Four leads enter an electronics cowl through a notch in its side, and rinse water must stay out. The notch is 36 mm wide and 13 mm high above the floor, with 4 mm upper corners, in a wall 1.5 mm thick. Foam tape on the floor, squeezed to 1 mm, forms its lower edge. The leads cross 7 mm above the floor. From the notch's middle, two of 3.5 mm lie 12 and 6 mm to the rear, and two of 2.5 mm lie 1 and 8 mm forward. They already have plugs fitted and cannot be threaded through. The cowl lifts straight off for service. Sunlight, farm chemicals and vibration act on it; 150 a year are wanted.

The cowl comes down over the leads, so the seal has to stay with them and let the notch close round it. A soft block does that, cut from 3 mm EPDM sheet, which stands up to weather. Die cutting needs only a cheap steel-rule tool.

The block is 0.6 mm larger than the notch at each side and at the top, so the cowl squeezes it as it seats. Its lower edge starts 1 mm above the floor, on the squeezed tape. It is glued to the tape, since the cowl grips it and could otherwise pull it off the leads when it lifts. At 3 mm it is twice as thick as the cowl's wall, which leaves rubber standing proud of the edge it seals.

Each hole has exactly its lead's diameter. Since the plugs cannot pass, the fitter slits the rubber to each hole with a knife and presses the lead in. At least 2.5 mm of rubber remains between neighbouring holes.

The part in CadQuery (millimetres):

```python
"""Port seal, drawn flat: x runs forward from the notch's middle, y up from the floor, z into the cowl."""

import cadquery as cq

SHEET = 2
DECK_T = 10
UPPER_DECK_Z = 444
DECK_TOP = UPPER_DECK_Z + DECK_T
LEAD_D = 2.5
SHELF_TOP = DECK_TOP + SHEET
GASKET_GAP = 1
SEAL_T = 3
SEAL_SQUEEZE = 0.6
SIDE_NOTCH = (36, 13)
SIDE_NOTCH_Y = -104
NOTCH_Z = SHELF_TOP + 7
FEED_D = 3.5
FEED_Y = (-116, -110)
PORT_LEADS_Y = (-103, -96)

notch = SIDE_NOTCH
leads = [(y - SIDE_NOTCH_Y, NOTCH_Z, d) for d, places in ((FEED_D, FEED_Y), (LEAD_D, PORT_LEADS_Y)) for y in places]

half, top = notch[0] / 2 + SEAL_SQUEEZE, notch[1] + SEAL_SQUEEZE
part = (
    cq.Workplane("XY")
    .moveTo(0, (GASKET_GAP + top) / 2)
    .rect(2 * half, top - GASKET_GAP)
    .extrude(SEAL_T)
    .edges("|Z and >Y")
    .fillet(4)
)
for x, z, d in leads:
    # slit with a knife to take its lead
    part = part.cut(cq.Workplane("XY").moveTo(x, z - SHELF_TOP).circle(d / 2).extrude(SEAL_T))

result = part
```
